Slag and dropped parts have to come out at the rear of a downdraft cutting table. Two panels side by side close that end of the fume enclosure, and each needs a clean-out opening, as low as it will go. One design must suit both places.

Measure from the middle of the panel's bottom edge, on the legs' inner face.

- Ledges at heights 0 and 548, each with M5 threads at x 0 and ±300, 15 inward. They are screwed from inside.
- The next panel's centre is 855 away.
- On the other side a leg plate covers the outside from x 310 to the corner.
- A flat cover, 600 × 400, closes the opening from outside. Its 6.6 mm holes stand in three columns 285 apart and two rows 370 apart. Nobody can reach behind it to hold a nut.

Hot slag lies against the inside. Yearly need: 200.

This is a wide, lightly loaded wall, so it is a shallow pan of 1.5 mm DC01, laser-cut, folded and oiled. All four edges turn inward by 25 mm. The top and bottom flanges meet the ledges and take the M5 screws in 5.5 mm holes; the side flanges stiffen the free edges. At 854 mm wide, the panel leaves 1 mm to its neighbour.

The opening is 540 × 340 mm, so the cover laps it by 30 mm all round. It is centred, which suits both places and keeps the cover 10 mm clear of the leg.

The sill stands 36 mm above the bottom edge. The cover's lower edge is then 6 mm up, on flat sheet just above the 3 mm bend; any lower and it would soon ride on the curve.

Six 8.7 mm holes take M6 clinch nuts, so the cover can be unscrewed from outside with one tool.

The model, in build123d:

```python
"""End hatch panel. The origin is the middle of its outer face, with y up and z inward; the bottom edge, from which the brief measures, is at y = -274."""

from build123d import *

RIGHT, BACK, UP = Vector(1, 0, 0), Vector(0, 1, 0), Vector(0, 0, 1)
LEFT = -RIGHT
FRONT = -BACK
LOW = (Align.CENTER, Align.CENTER, Align.MIN)
SIDES = (-1, 1)
SKIN = 1.5  # panels, pans and covers; bent at one thickness
CLEAR = {3: 3.4, 4: 4.5, 5: 5.5, 6: 6.6, 8: 9, 10: 11}  # ISO 273 medium clearance holes
MEMBER_Z = 713
CROSS_BRACE_Z = 165
PANEL_W = 854
PANEL_FLANGE = 25
END_PANEL_H = MEMBER_Z - CROSS_BRACE_Z
PANEL_SCREWS, PANEL_SCREW_IN = (-300, 0, 300), 15
HATCH_W, HATCH_H, HATCH_SILL, HATCH_LAP = 540, 340, 36, 30  # clean-out openings
HATCH_SCREWS = [(k * (HATCH_W + HATCH_LAP) / 2, s * (HATCH_H + HATCH_LAP) / 2) for k in (-1, 0, 1) for s in SIDES]
CLINCH_HOLE = {4: 5.4, 6: 8.7}


def at(point, way=UP, x=None):
    """A place whose z points along way."""
    way = Vector(way)
    return Location(Plane(Vector(point), x_dir=x or (RIGHT if abs(way.Z) > 0.9 else UP.cross(way)), z_dir=way))


def facing(way, points):
    """Places for holes and fasteners on a face that looks along way."""
    return [at(point, way) for point in points]


def fold(start, end, back, up, t, r, high):
    """A square bend and its flange. start to end is the sharp outside corner; the sheet lies toward back and ends r + t short of it."""
    start, end = Vector(start), Vector(end)
    with BuildPart() as flange:
        with BuildSketch(Plane(start, x_dir=back, z_dir=back.cross(up))):
            with Locations((r + t, r + t)):
                Circle(r + t)
                Circle(r, mode=Mode.SUBTRACT)
            Rectangle(r + t, r + t, align=Align.MIN, mode=Mode.INTERSECT)
            if high > r + t:
                with Locations((0, r + t)):
                    Rectangle(t, high - r - t, align=Align.MIN)
        extrude(amount=(end - start).length, dir=(end - start).normalized())
    return flange.part


def pan(length, width, high):
    """A sheet on z = 0 with its four edges folded up."""
    x, y, bend = length / 2, width / 2, 2 * SKIN
    with BuildPart() as sheet:
        Box(length - 2 * bend, width - 2 * bend, SKIN, align=LOW)
        for s in SIDES:
            add(fold((bend - x, s * y, 0), (x - bend, s * y, 0), FRONT * s, UP, SKIN, SKIN, high))
            add(fold((s * x, bend - y, 0), (s * x, y - bend, 0), LEFT * s, UP, SKIN, SKIN, high))
    return sheet.part


def panel(high):
    """A pan with its face on z = 0, screwed through its top and bottom flanges."""
    with BuildPart() as skin:
        add(pan(PANEL_W, high, PANEL_FLANGE))
        with Locations(*facing(BACK, [(x, 0, PANEL_SCREW_IN) for x in PANEL_SCREWS])):
            Hole(CLEAR[5] / 2)
    return skin.part


def hatch_place(high):
    return Pos(0, HATCH_SILL + (HATCH_H - high) / 2)


high = END_PANEL_H

with BuildPart() as skin:
    add(panel(high))
    with BuildSketch(), Locations(hatch_place(high)):
        RectangleRounded(HATCH_W, HATCH_H, 20)
        with Locations(*HATCH_SCREWS):
            Circle(CLINCH_HOLE[6] / 2)
    extrude(amount=SKIN, mode=Mode.SUBTRACT)

result = skin.part
```
